All electric and vacuum equipment of a glass lifter, about 5 kg, mounts on this part, which also closes the rear of a plastic cover. The datum is the middle screw of the lower mast strap: M5 screws lie there and 120 mm to each side, and again 136 mm higher. The cover's inside is 428 mm wide and reaches 160 mm up and 115 mm down, its top and bottom converging forward at 3 degrees. Hoses and cables pass top and bottom, 30 mm ahead of the straps and 43 to 168 mm to one side, through fittings up to M20. The cover is notched for them, up to 47 mm ahead of the straps and within 30 to 184 mm to that side, and this part closes the notches. A power supply and a braking resistor give off heat. The part must be earthed. Sixty a year.

Steel gives three things at once here: stiffness, a path to earth, and a surface that cools the braking resistor. I use 2.5 mm S235, laser cut, folded twice and zinc plated.

The two flanges are folded to the cover's 3 degree slope, so they lie flat against it and the cover's screws pull straight. They are 28 mm deep, and 54 mm on the side where cables enter, since an M20 fitting's nut centred at 30 mm reaches to 45 mm, and the cover's notches to 47 mm.

At the sides the plate carries on as 418 mm wide wings without flanges. About 5 mm stays open between each wing and the cover, which lets the power supply's heat out.

Loose nuts would be hard to hold behind the plate and under the cover. So the screws go into clinch nuts pressed into the sheet: 17 of M5 and 8 of M4. Their holes are laser cut in the flat sheet, as all lie clear of the folds. Three more holes lead exhaust air and drained water outside.

CAD program (CadQuery, mm):

```python
"""Back plate. Its flanges lie against the cover's draft.

x points forward and z up; the datum, the middle screw at the lower strap's face, is at (48, 0, 685).
"""

import math

import cadquery as cq

SIDES = (-1, 1)
M12_HOLE, M16_HOLE, M20_HOLE = 12.5, 16.4, 20.4  # for bulkhead threads
CLINCH = {4: (5.4, 7.9), 5: (6.4, 8.7)}  # self-clinching nuts: hole, body
LOCK_Z, UPPER_CLAMP_Z = 700, 836
STRAP_X = 48
STRAP_H = 64
STRAP_WEB = 34
STRAP_SCREWS_Y = (-120, 0, 120)
STRAP_SCREW_Z = (STRAP_WEB - STRAP_H) / 2
COVER_RIM, COVER_Z, COVER_T, COVER_DRAFT = 42, (567, 848), 3, 3
BACK_T, BACK_HALF, BACK_FLANGE, BACK_TAB, BACK_TAB_FROM = 2.5, 190, 28, 54, 24
WING_HALF, WING_Z, WING_R = 209, (578, 837), 12  # the slit round the wings lets the power supply's heat out
GLAND_OUT = 30
COVER_SCREW_OUT = 18
MAINS_Y, SIGNAL_Y, AIR_Y, TURN_Y, HEAD_Y, TILT_Y, FILTER_Y = 58, 86, 114, 106, 137, 168, (43, 67)
SMALL_GLANDS, LARGE_GLANDS = [(1, MAINS_Y), (1, SIGNAL_Y), (1, AIR_Y)], [(-1, TURN_Y), (-1, HEAD_Y), (-1, TILT_Y)]
COVER_SCREWS_Y = {1: (-150, 160), -1: (-150, 10)}
RAIL_Z = 760
RAIL_SCREWS_Y = (-160, 10)
BOARD_AT = (-108, 636)
BOARD_HOLES = (70, 40)
BATTERY_AT, BATTERY_SCREW_Z = (-6, 628), 35
RESISTOR_AT = (-196, RAIL_Z)
RESISTOR_SCREW_Z = 36
MANIFOLD_AT = (55, 675)
MANIFOLD_SCREWS_Z = (-15, 42)
REGULATOR_AT, REGULATOR_SCREW_Z, SUCTION_AT, SUCTION_SCREW_Z = (110, 753), 45, (104, 636), 27
TANK_Y = 162
TANK_TOP = 772
TANK_SCREWS = (14, 23)
EARTH_AT = (52, 792)
EXHAUSTS, DRAIN_AT = [(82, 778), (82, 746)], (134, 650)  # the ejectors' air and the regulator's water leave through the back plate


def rim(side, wall=0.0):
    """The cover's top (1) or underside (-1), or a face that far inside it; z points out, and x forward from the back plate."""
    draft = math.radians(COVER_DRAFT)
    normal = cq.Vector(math.sin(draft), 0, side * math.cos(draft))
    forward = cq.Vector(math.cos(draft), 0, -side * math.sin(draft))
    start = cq.Vector(COVER_RIM, 0, COVER_Z[side > 0]) - normal * wall
    return cq.Plane(start + forward * ((STRAP_X - start.x) / forward.x), forward, normal)


def grid(a, b):
    return [(s * a, t * b) for s in SIDES for t in SIDES]


COVER_SCREWS = [(side, y) for side in SIDES for y in COVER_SCREWS_Y[side]]
BOARD_POINTS = [(BOARD_AT[0] + y, BOARD_AT[1] + z) for y, z in grid(*BOARD_HOLES)]
STRAP_POINTS = [(y, z + STRAP_SCREW_Z) for z in (LOCK_Z, UPPER_CLAMP_Z) for y in STRAP_SCREWS_Y]
RAIL_POINTS = [(y, RAIL_Z) for y in RAIL_SCREWS_Y]
MANIFOLD_POINTS = [(MANIFOLD_AT[0], MANIFOLD_AT[1] + z) for z in MANIFOLD_SCREWS_Z]
TANK_POINTS = [(TANK_Y + s * TANK_SCREWS[0], TANK_TOP + TANK_SCREWS[1]) for s in SIDES]
LUG_POINTS = [(y, z + s * reach) for (y, z), reach in ((BATTERY_AT, BATTERY_SCREW_Z), (REGULATOR_AT, REGULATOR_SCREW_Z), (SUCTION_AT, SUCTION_SCREW_Z), (RESISTOR_AT, RESISTOR_SCREW_Z)) for s in SIDES]
FLANGE_GAP = COVER_T + 0.05
BACK_HOLES = [
    (CLINCH[5][0], [*STRAP_POINTS, *RAIL_POINTS, *MANIFOLD_POINTS, *TANK_POINTS, EARTH_AT]),
    (CLINCH[4][0], LUG_POINTS),
    (4.2, BOARD_POINTS),
    (M12_HOLE, [*EXHAUSTS, DRAIN_AT]),
]
GLAND_HOLES = [*((*at, M16_HOLE) for at in SMALL_GLANDS), *((*at, M20_HOLE) for at in LARGE_GLANDS), *((-1, y, M12_HOLE) for y in FILTER_Y)]
FLANGE_HOLES = [*((side, COVER_SCREW_OUT, y, CLINCH[5][0]) for side, y in COVER_SCREWS),
                *((side, GLAND_OUT, y, d) for side, y, d in GLAND_HOLES)]


def flat(p):
    return (p.x, p.z)


outer, inner = ([rim(side, FLANGE_GAP + t) for side in SIDES] for t in (0, BACK_T))
outer_corners = [flat(f.origin) for f in outer]
inner_corners = [flat(f.origin + f.xDir * (BACK_T / f.xDir.x)) for f in inner]
tips = [[flat(f.origin + f.xDir * BACK_TAB - f.zDir * t) for f in outer] for t in (0, BACK_T)]

part = (
    cq.Workplane("XZ")
    .polyline([tips[0][0], tips[1][0], *inner_corners, tips[1][1], tips[0][1], *outer_corners[::-1]])
    .close()
    .extrude(BACK_HALF, both=True)
)
for points, radius in ((outer_corners, 2 * BACK_T), (inner_corners, BACK_T)):
    for x, z in points:
        part = part.edges(cq.selectors.NearestToPointSelector((x, 0, z))).fillet(radius)

wings = (
    cq.Workplane("YZ", origin=(STRAP_X, 0, sum(WING_Z) / 2))
    .rect(2 * WING_HALF, WING_Z[1] - WING_Z[0])
    .extrude(BACK_T)
    .edges("|X")
    .fillet(WING_R)
)
part = part.union(wings)

for side, face in zip(SIDES, outer):
    part = part.cut(
        cq.Workplane(face)
        .moveTo((BACK_FLANGE + 2 * BACK_TAB) / 2, side * (BACK_TAB_FROM - BACK_HALF) / 2)
        .rect(2 * BACK_TAB - BACK_FLANGE, BACK_HALF + BACK_TAB_FROM)
        .extrude(10, both=True)
    )

for d, points in BACK_HOLES:
    part = part.cut(
        cq.Workplane("YZ", origin=(STRAP_X, 0, 0)).pushPoints(points).circle(d / 2).extrude(BACK_T)
    )

for side, out, y, d in FLANGE_HOLES:
    part = part.cut(
        cq.Workplane(rim(side))
        .workplane(offset=-FLANGE_GAP)
        .pushPoints([(out, side * y)])
        .circle(d / 2)
        .extrude(-BACK_T)
    )

result = part
```
